Between a wave spring and the rear bearings of a 24,000 rpm spindle sits a part that passes 180 N of preload to the outer rings, and that also stops the shaft after 0.2 mm of forward travel, measured cold, if a snagged cutter pulls harder than the spring. Taking the bearings' front face as datum, the fixed floor that carries the spring lies 4.5 mm ahead and has a 19 mm hole; the spring is 31.5 mm outside, 24.5 mm inside and gives its 180 N at 2.5 mm height. The space is a 32.006 mm bore in which the outer rings slide, with a 17.5 mm shaft turning through it; only the ring face outside 28 mm diameter may be touched, and the lengths of the parts around it vary from one spindle to the next. The yearly number is 5,000.

Two jobs share one turned piece of C45: a disc that spreads the spring's force and a collar that acts as the stop.

The disc is 2 mm thick, which leaves the spring its 2.5 mm. It is ground flat and parallel, because a wedge-shaped disc would tilt the bearing rings. At 31.8 mm it slides with 0.1 mm clearance all round. Inside 28 mm its bearing side is cut back 0.5 mm, so it presses on the outer ring alone and misses the turning inner ring.

The collar stands 2.3 mm towards the floor and so stops 0.2 mm short of it. That gap depends on several lengths, so the collar is ground to suit each spindle. At 24 mm outside it also centres the spring. With the 20 mm bore it has 138 mm² of end face; a snatch of 1,000 N would press it to only 7 MPa. The bore clears the shaft by 1.25 mm.

The part in OpenSCAD (millimetres):

```openscad
// Thrust washer. Its axis lies along X, with the bearings toward +X.
// x = 0 is the disc's spring side, 2 mm ahead of the bearings' front face.

$fn = 96;

BRG_D = 32;
RING_LAND = 28;
BREAK = 0.5;
SPRING_BORE = 24.5;
SPRING_L = 2.5;
WASHER_T = 2;
WASHER_BORE = 20;
SPARE_TRAVEL = 0.2;
STOP_X = SPARE_TRAVEL - SPRING_L;

// [x, diameter] along the axis
WASHER_OUT = [
    [STOP_X, SPRING_BORE - 0.5],
    [0, SPRING_BORE - 0.5],
    [0, BRG_D - 0.2],
    [WASHER_T, BRG_D - 0.2]
];
WASHER_IN = [
    [STOP_X, WASHER_BORE],
    [WASHER_T - BREAK, WASHER_BORE],
    [WASHER_T - BREAK, RING_LAND],
    [WASHER_T, RING_LAND]
];

// Half section of a turned piece.
module section(outside, inside) {
    back = [for (i = [len(inside) - 1 : -1 : 0]) inside[i]];
    polygon([for (p = concat(outside, back)) [p[1] / 2, p[0]]]);
}

module washer() {
    rotate([0, 90, 0])
        rotate_extrude()
            section(WASHER_OUT, WASHER_IN);
}

washer();
```
